A sheet bracket with a panel plug has to be held beside a motor. Design the stay between the bracket and the motor's mount.

Take the origin midway between two M3 threads in the mount's 7 mm wide vertical edge; they lie 3.5 mm above and below it. Seen from the front, x runs right, y toward you out of the edge, z up.

- The bracket's back face lies at y = 24. Its two M3 screws come from the front at x = −51.5 and −27.5, z = −23.
- The plug comes through the bracket at x = −39.5, z = 6.5, in an opening 14 wide and 24.5 high. Its rear and wires need free space behind.
- The motor's 38 mm round gearhead starts at x = −3.5 and runs left, its front at y = −1.

People push and pull the plug with up to 50 N. Indoor air, 200 a year.

The straight way from mount to bracket would run behind the plug, so the stay goes round it. An 8 mm high foot carries the bracket's screws below the plug, a 7.5 mm riser passes about 2.5 mm to its right, and a 14 mm high arm leads to the mount. Both inner corners have 6 mm radii.

I mill it from 6061-T6 in one piece. The foot, riser and arm are 8 mm thick, which keeps them well in front of the gearhead and gives the bracket's M3 screws 8 mm of thread. Only the end block, 7 × 14 mm, runs the full 24 mm back to the mount. Two long M3 screws pass through it.

The narrow joint is the point to check. 50 N at 39.5 mm, prying over half the 7 mm width, pulls 50 × 39.5 / 3.5 = 564 N. With the direct pull of 50 N, that is 307 N on each M3 screw. Tightened screws carry that.

The part in CadQuery (millimetres):

```python
"""Bracket stay. Runs from the edge of the motor's mount to the back of the sheet bracket, which lies on y = 0.

Here y runs back, away from the viewer, and the brief's origin lies at x = -62, y = 24, z = -104.5.
"""

import cadquery as cq

CLEARANCE = {2: 2.4, 3: 3.4, 4: 4.5, 5: 5.5, 6: 6.6}
HOUSING_LEFT = -29
WORM_Z = -104.5
WORM_D = 10
MODULE = 0.8
WHEEL_TEETH = 40
WORM_Y = (WHEEL_TEETH * MODULE + WORM_D) / 2
LANTERN_L = 36.5
LANTERN_PLATE = 7
LANTERN_PLATE_W = 40
MOTOR_FACE = HOUSING_LEFT - LANTERN_L
STAY_T, STAY_FOOT, STAY_RISER, STAY_ARM = 8, 8, 7.5, 14
STAY_SCREWS = [(MOTOR_FACE + LANTERN_PLATE / 2, WORM_Z + z) for z in (-3.5, 3.5)]  # x, z
PANEL_X = -101.5
PANEL_Y = -25
PANEL_T = 2
PANEL_SCREWS = 12
PANEL_SCREWS_Z = -127.5


left, right, end = PANEL_X - PANEL_SCREWS - 5, PANEL_X + PANEL_SCREWS + 5, MOTOR_FACE + LANTERN_PLATE
low, foot, under, top = PANEL_SCREWS_Z - STAY_FOOT / 2, PANEL_SCREWS_Z + STAY_FOOT / 2, WORM_Z - STAY_ARM / 2, WORM_Z + STAY_ARM / 2
reach = WORM_Y - LANTERN_PLATE_W / 2 - PANEL_Y - PANEL_T

inside = [(right, under), (right - STAY_RISER, foot)]
outline = [(left, low), (right, low), inside[0], (end, under), (end, top), (right - STAY_RISER, top), inside[1], (left, foot)]
corners = [cq.selectors.NearestToPointSelector((x, STAY_T / 2, z)) for x, z in inside]

lug = cq.Workplane("XY").box(end - MOTOR_FACE, reach - STAY_T, top - under, centered=False).translate((MOTOR_FACE, STAY_T, under))

stay = (
    cq.Workplane("XZ")
    .polyline(outline)
    .close()
    .extrude(-STAY_T)
    .edges(corners[0] + corners[1])
    .fillet(6)
    .union(lug)
)
stay = stay.copyWorkplane(cq.Workplane("XZ")).pushPoints(STAY_SCREWS).hole(CLEARANCE[3])
stay = (
    stay.copyWorkplane(cq.Workplane("XZ"))
    .pushPoints([(PANEL_X + side * PANEL_SCREWS, PANEL_SCREWS_Z) for side in (-1, 1)])
    .hole(3, STAY_T)
)

result = stay
```
